Guides the rotor of a small outrunner motor. Heights are from the underside of the motor's foot, on its axis.

- Two ball bearings, 2 × 5 × 2.5 mm, at z 0 to 2.5 and 6.3 to 8.8; their inner rings are 3.1 mm across.
- The rotor's bell has a 2.00 mm bore, 3.2 mm long. Its lower end must stand at z 9.2.
- A propeller hub with a 1.55 mm bore sits at z 12.4 to 16.4. Screws join it to the bell, so its torque bypasses the shaft.
- Below the lower bearing come a 0.2 mm shim and a DIN 6799 clip, size 1.5 and 0.4 mm thick, in a hole 4.6 mm wide.
- Thrust is 1.8 N upward at up to 41,000 rpm; crashes add side knocks.
- Yearly need: 20,000.

Since torque bypasses the shaft, it has three tasks: run true, set the bell's height and hold the rotor down. Stainless 420 is turned, hardened and ground.

The running length is 1.995 mm, a slide fit in the bearings. Above them a collar, 3 mm across and 0.4 mm thick, rests on the upper inner ring and stops the bell at z 9.2. At 3 mm it stays within the 3.1 mm ring, clear of the shield.

The press length is 2.025 mm, 0.025 tight in the bell. It ends in a 0.5 mm cone that leads into the bore. A 1.5 mm nose then centres the propeller and stops at z 15.9, inside the hub.

The clip's groove is 1.5 mm across and 0.5 wide, with its lower face at z −0.65. With clip and shim in place, 0.05 mm of end float remains, and thrust passes through them to the lower bearing.

CAD program (build123d, mm):

```python
"""Motor shaft. Its collar stops the bell and stands on the upper bearing, so the end float is set by this piece and the shim"""

from build123d import *

TUBE_TOP = 8.8
COLLAR_D, COLLAR_T = 3, 0.4                                                # the bell is pressed down to it
BELL_SPIGOT = TUBE_TOP + COLLAR_T
BELL_TOP = 12.4
SHAFT_END, NOSE_D, NOSE_TOP = -1.5, 1.5, 15.9
LAND_TOP, LAND_LEAD = BELL_TOP - 0.1, 0.5                                  # a cone leads the shaft into the bell
SHAFT_RUN_D, SHAFT_PRESS_D = 1.995, 2.025                                  # in the bearings, and pressed into the bell
SHIM_T, CLIP_T, CLIP_GROOVE_D, CLIP_GROOVE_W = 0.2, 0.4, 1.5, 0.5          # DIN 6799 1.5


def turned(profile, mode=Mode.ADD):
    """A profile of (radius, z), revolved about z."""
    with BuildSketch(Plane.XZ, mode=Mode.PRIVATE) as s:
        with BuildLine():
            Polyline(*profile, close=True)
        make_face()
    return revolve(s.sketch, Axis.Z, mode=mode)


CLIP_Z = -SHIM_T - 0.05 - CLIP_T

with BuildPart() as shaft:
    r, press, groove, nose = SHAFT_RUN_D / 2, SHAFT_PRESS_D / 2, CLIP_GROOVE_D / 2, NOSE_D / 2
    turned([(0, SHAFT_END), (r - 0.2, SHAFT_END), (r, SHAFT_END + 0.2), (r, CLIP_Z), (groove, CLIP_Z), (groove, CLIP_Z + CLIP_GROOVE_W),
            (r, CLIP_Z + CLIP_GROOVE_W), (r, TUBE_TOP), (COLLAR_D / 2, TUBE_TOP), (COLLAR_D / 2, BELL_SPIGOT), (press, BELL_SPIGOT),
            (press, LAND_TOP - LAND_LEAD), (nose, LAND_TOP), (nose, NOSE_TOP - 0.2), (nose - 0.2, NOSE_TOP), (0, NOSE_TOP)])

result = shaft.part
```
